Design the closure at the rear of a spray gun's air valve.

- Datum: the body's flat rear face, x into the body.
- The hole is tapped M10 x 1, 7 mm deep, in cast aluminium 18 mm wide.
- Air at up to 8 bar enters from below through a 9.3 mm hole centred at x = 10; don't choke it.
- The valve's spring is 6.2 mm outside. It bears on the stem at x = 23.5 and needs 28 mm of length when the valve is shut.
- The stem's 4 mm tail ends at x = 4.7 and moves 9 mm back in use. It must be stopped soon after that. In the hand, 150 N on the trigger 55 mm below its pivot can press the stem, 39.5 mm below the pivot, against that stop.
- There is 8.5 mm of free room behind the face.
- It comes out for service with a screwdriver. Moist air; 30 a year.

The spring sets the depth: 28 mm back from x = 23.5 puts its floor at x = -4.5, outside the body. The plug is therefore a cup with a head standing 7.5 mm out of the face. The same floor stops the stem after 9.2 mm, 0.2 more than it uses.

Brass C360 turns quickly and stands moist air; it is nickel plated. The thread ends at x = 5.5, about where the air hole begins, so the hole stays open. A 13 mm collar seats on the face, and sealant on the thread keeps the air in.

The pocket is 6.5 mm wide for the 6.2 spring. At the thread relief, 8.6 mm across, that leaves just over 1 mm of wall. Air on the 10 mm thread pushes with 0.8 × 78.5 = 63 N and the spring adds 14 N. A hard pull on the trigger presses the stopped stem on the floor with 150 × 55 / 39.5 = 209 N. Over 25 mm² of relief these 286 N are 11 MPa. Tightening pulls harder: 2 N m gives about 2 / (0.2 × 0.010) = 1000 N, or 40 MPa. Even added together, 51 MPa is well below the 120 or so at which the softest C360 yields. The screwdriver slot is 1.5 mm deep and leaves 1.5 mm of floor.

CAD program (build123d, mm):

```python
"""Valve plug. Its axis is z, the brief's x: 0 at the body's rear face, positive into the body."""

import math
from collections import namedtuple
from build123d import *

Bore = namedtuple("Bore", "at way d depth point tap pitch tapped", defaults=(140, 0, 0, 0))
UP = (0, 0, 1)
DOWN = (0, 0, -1)


def tan(degrees):
    return math.tan(math.radians(degrees))


PLUG_REAR, PLUG_FRONT, PLUG_FLOOR, PLUG_SLOT = -7.5, 5.5, -4.5, (1.5, 1.5)
PLUG_OUTSIDE = [(4.9, PLUG_REAR), (5.2, PLUG_REAR + 0.3), (5.2, -2), (6.5, -2), (6.5, 0), (5, 0), (5, PLUG_FRONT - 0.6), (4.4, PLUG_FRONT)]
PLUG_RELIEF, PLUG_BORE = (4.3, 0, 1.3), Bore((0, 0, PLUG_FRONT), DOWN, 6.5, PLUG_FRONT - PLUG_FLOOR, 180)


def segments(corners, closed=True):
    """An outline as lines and arcs: (start, end, radius), the radius positive for a left turn and 0 for a line."""
    points, count, marks = [Vector(c[0], c[1]) for c in corners], len(corners), []
    for k, corner in enumerate(corners):
        radius = corner[2] if len(corner) > 2 and (closed or 0 < k < count - 1) else 0
        if radius:
            before, after = (points[k] - points[k - 1]).normalized(), (points[(k + 1) % count] - points[k]).normalized()
            reach = radius * tan(before.get_angle(after) / 2)
            marks.append((points[k] - before * reach, points[k] + after * reach, math.copysign(radius, before.cross(after).Z)))
        else:
            marks.append((points[k], points[k], 0))
    out = []
    for k, (start, end, radius) in enumerate(marks):
        out += [(start, end, radius)] + ([(end, marks[(k + 1) % count][0], 0)] if closed or k < count - 1 else [])
    return [((a.X, a.Y), (b.X, b.Y), radius) for a, b, radius in out if (b - a).length > 1e-6]


def sketch(corners, plane=Plane.XY):
    """The face inside an outline."""
    edges = []
    for start, end, radius in segments(corners):
        a, b = Vector(start), Vector(end)
        if radius:
            rise = abs(radius) - math.sqrt(radius**2 - (b - a).length ** 2 / 4)
            edges.append(Edge.make_three_point_arc(a, (a + b) / 2 + (b - a).normalized().cross(Vector(UP)) * math.copysign(rise, radius), b))
        else:
            edges.append(Edge.make_line(a, b))
    face = Face(Wire(edges))
    return plane * (face if face.normal_at().Z > 0 else -face)


def turned(outside, inside=0, mode=Mode.ADD, plane=Plane.XY):
    """Revolves the section between an outer profile and an inner one, or a plain bore of that diameter."""
    inside = inside if isinstance(inside, list) else [(inside / 2, outside[0][1]), (inside / 2, outside[-1][1])]
    corners = [*outside, *(c for c in reversed(inside) if c[:2] != outside[-1][:2])]
    revolve(plane * sketch(corners, Plane.XZ), Axis(plane.origin, plane.z_dir), mode=mode)


def groove(root, start, width):
    turned([(root + 10, start), (root + 10, start + width)], 2 * root, Mode.SUBTRACT)


def drilled(bore, lead=1):
    """A drilled hole with the drill's point, and its thread at the major diameter."""
    thread = [(bore.tap / 2, -lead), (bore.tap / 2, bore.tapped), (bore.d / 2, bore.tapped)] if bore.tap else [(bore.d / 2, -lead)]
    turned([*thread, (bore.d / 2, bore.depth), (0, bore.depth + bore.d / 2 * tan(90 - bore.point / 2))], 0, Mode.SUBTRACT, Plane(bore.at, z_dir=bore.way))


def block(xs, ys, zs, mode=Mode.ADD):
    with Locations((sum(xs) / 2, sum(ys) / 2, sum(zs) / 2)):
        Box(*(abs(b - a) for a, b in (xs, ys, zs)), mode=mode)


def driver_slot(face, size):
    """A screwdriver slot along X in the end face at that height."""
    block((-20, 20), (-size[0] / 2, size[0] / 2), (face - size[1], face + size[1]), Mode.SUBTRACT)


with BuildPart() as p:
    turned(PLUG_OUTSIDE)
    groove(*PLUG_RELIEF)
    drilled(PLUG_BORE)
    driver_slot(PLUG_REAR, PLUG_SLOT)

result = p.part
```
